- Job: a one-way closure for the rear drains of a pool robot. It stays shut under the pump's suction and lets the water out when the robot is lifted.
- It lies on the outside of a concave hull wall of 49 mm radius about the rear roller's axle. All heights are above that axle.
- Windows: six columns 25 mm wide at x = ±15, ±45 and ±75, in two rows at heights 6 to 16 and 19 to 28 mm.
- Fixing holes: six of 4.2 mm at the same x, height 34.5 mm, running straight forward through a wall 2.8 mm thick.
- The roller's soft fins turn at 45.3 mm radius, so everything must fit between them and the wall.
- Suction inside is a few kPa. Chlorinated water, sun, sand.
- 30,000 needed a year.

The flap must bend at a touch of water from inside, yet seal under light suction. EPDM rubber does both and stands chlorine and sun. It is pressed between curved mould halves, so it already has the wall's radius and lies against it without being forced.

It is 184 mm wide and 1.6 mm thick. It overlaps the outer windows by 4.5 mm at each end and the lower row by about 3 mm. That leaves 2 mm to the roller's fins; when the flap opens further, it meets fins that give way.

Six plugs along the top hold it and leave the lower part free to swing. Each has a 4 mm neck and a 5.8 mm head with a tapered tip, and is pulled through the 4.2 mm hole by a tail 3 mm across and 20 mm long. The tip alone would leave nothing to pull: the hole crosses the curved wall at a slant and is 3.8 mm long, while head and tip together measure 3 mm, so the tip is still inside the hole when the head meets its mouth. About 13 mm of the tail then stands out inside the hull to grip, and it is cut off once the head is through. No screws or metal are needed, and the heads are soft enough to strip out of the mould.

The part in FreeCAD (millimetres):

```python
"""Drain flap. Built about the rear axle, with its plugs along Z, toward the front."""

import math
import FreeCAD as App
import Part
from FreeCAD import Vector

WALL = 2.8
PLUG_D, PLUG_HEAD = 4, 5.8  # pull-through plugs of the rubber pieces
PULL_D, PULL_L = 3, 20  # the plugs' tails, cut off once the heads are through
WHEELBASE = 330
RING_R = 45
REAR_AXLE = Vector(-WHEELBASE / 2, RING_R, 0)
REAR_RECESS_R = 49
DRAIN_X = [-75, -45, -15, 15, 45, 75]
DRAIN_PLUG_Z, DRAIN_HALF = 79.5, 92


def polar(r, angle):
    return r * math.cos(math.radians(angle)), r * math.sin(math.radians(angle))


def plug(root, wall):
    """A pull-through plug along +Z whose head lies behind a wall, with the tail that pulls it there."""
    neck = root + wall
    shank = Part.makeCylinder(PLUG_D / 2, wall + 0.5, Vector(0, 0, root - 0.5))
    head = Part.makeCylinder(PLUG_HEAD / 2, 0.5, Vector(0, 0, neck))
    taper = Part.makeCone(PLUG_HEAD / 2, PULL_D / 2, 2.5, Vector(0, 0, neck + 0.5))
    tail = Part.makeCylinder(PULL_D / 2, PULL_L, Vector(0, 0, neck + 3))
    return shank.multiFuse([head, taper, tail]).removeSplitter()


r, rise = REAR_RECESS_R - 0.02, DRAIN_PLUG_Z - REAR_AXLE.y
root = math.sqrt(r**2 - (rise + PLUG_D / 2) ** 2)
behind = math.sqrt((r + WALL) ** 2 - (rise - PLUG_HEAD / 2) ** 2) + 0.05

# curved strip, drawn at its -X end
outer = [Vector(-DRAIN_HALF, *polar(r, a)) for a in (36, 61.5, 87)]
inner = [Vector(-DRAIN_HALF, *polar(r - 1.6, a)) for a in (87, 61.5, 36)]
profile = Part.Wire([
    Part.Arc(*outer).toShape(),
    Part.LineSegment(outer[-1], inner[0]).toShape(),
    Part.Arc(*inner).toShape(),
    Part.LineSegment(inner[-1], outer[0]).toShape(),
])
flap = Part.Face(profile).extrude(Vector(2 * DRAIN_HALF, 0, 0))

# plugs, trimmed so that their roots end inside the strip
core = Part.makeCylinder(r - 1, 400, Vector(-200, 0, 0), Vector(1, 0, 0))
plugs = [plug(root - 0.5, behind - root + 0.5).translated(Vector(x, rise, 0)).cut(core) for x in DRAIN_X]

result = flap.multiFuse(plugs).removeSplitter()
Part.show(result)
```
